This piece closes the top of an air-conditioner cabinet, 1,800 mm wide and 870 mm deep, and carries a 40 kg shut-off damper through which 13,500 m³/h falls into the cabinet at no more than 4 m/s. With x from the cabinet's middle and y from its front edge, the frame supports the rim to 35 mm in and takes 4.8 mm screws at x = ±250 and ±700, 22 mm from the front and rear edges; the damper's airway runs from x = -873 to 690, its long walls stand at y = 54 and 781, from x = -875 to 740, with feet turned 26 mm inward, and its screws come at x = -767.5, -67.5 and 632.5, y = 70 and 765. A 12 mm cable gland goes at x = 765, y = 467.5; the place is dry and indoors, and we build 300 a year.

Nothing here needs a fold, so the roof is one flat laser-cut blank of 1.5 mm DC01 steel, powder-coated.

The opening is 1,555 x 671 mm, or 1.04 m², and 3.75 m³/s passes it at 3.6 m/s. Its long edges stop 2 mm beyond the damper's feet, so the feet lie wholly on sheet.

The rear strip is the weak one: the damper's wall stands 54 mm inside the frame's support. Half the damper, 196 N over 1,615 mm, bends the sheet there to about 17 N/mm², even if the ends carry nothing.

Frame screws pass through 5.3 mm holes. Damper screws bite in 3.8 mm ones, so the damper comes off from above. The gland has a 12.2 mm hole.

The part in FreeCAD (millimetres):

```python
"""Roof. The origin is the middle of its underside, 435 mm behind the front edge; DAMPER_Y and BLADE_Y count from that edge."""

import FreeCAD as App
import Part
from FreeCAD import Vector

SIDES = (-1, 1)
W, D = 1800, 870
T, THIN = 2, 1.5  # sheet gauges
CLEAR = 5.3
PILOT = 3.8
RAIL_SCREWS, RAIL_LINE = (-700, -250, 250, 700), 22
DAMPER_X0 = -875
DAMPER_X1 = 740
DAMPER_Y = 417.5
DAMPER_D = 727
BEARING_X = 690
BLADE_PITCH = 180
BLADE_Y = [DAMPER_Y + (i - 1.5) * BLADE_PITCH for i in range(4)]

ROOF_GLAND = (DAMPER_X1 + 25, BLADE_Y[2] - 40 - D / 2)

SCREWS = {
    "roof": [(x, s * (D / 2 - RAIL_LINE)) for s in SIDES for x in RAIL_SCREWS],
    "damper": [
        ((DAMPER_X0 + DAMPER_X1) / 2 + x, DAMPER_Y - D / 2 + s * (DAMPER_D / 2 - 16))
        for s in SIDES
        for x in (-700, 0, 700)
    ],
}


def rounded_plate(x, y, width, depth, radius):
    """Plate of thickness THIN centred on x, y, with its upright edges rounded."""
    plate = Part.makeBox(width, depth, THIN, Vector(x - width / 2, y - depth / 2, 0))
    upright = [e for e in plate.Edges if abs(e.Vertexes[0].Z - e.Vertexes[1].Z) > THIN / 2]
    return plate.makeFillet(radius, upright)


def holes(points, diameter):
    return [Part.makeCylinder(diameter / 2, THIN, Vector(x, y, 0)) for x, y in points]


opening = rounded_plate(
    (DAMPER_X0 + BEARING_X) / 2,
    DAMPER_Y - D / 2,
    BEARING_X - DAMPER_X0 - 10,
    DAMPER_D - 56,
    5,
)

roof = rounded_plate(0, 0, W, D, 2 * T).cut(
    [opening]
    + holes(SCREWS["roof"], CLEAR)
    + holes(SCREWS["damper"], PILOT)
    + holes([ROOF_GLAND], 12.2)
)

result = roof
Part.show(result)
```
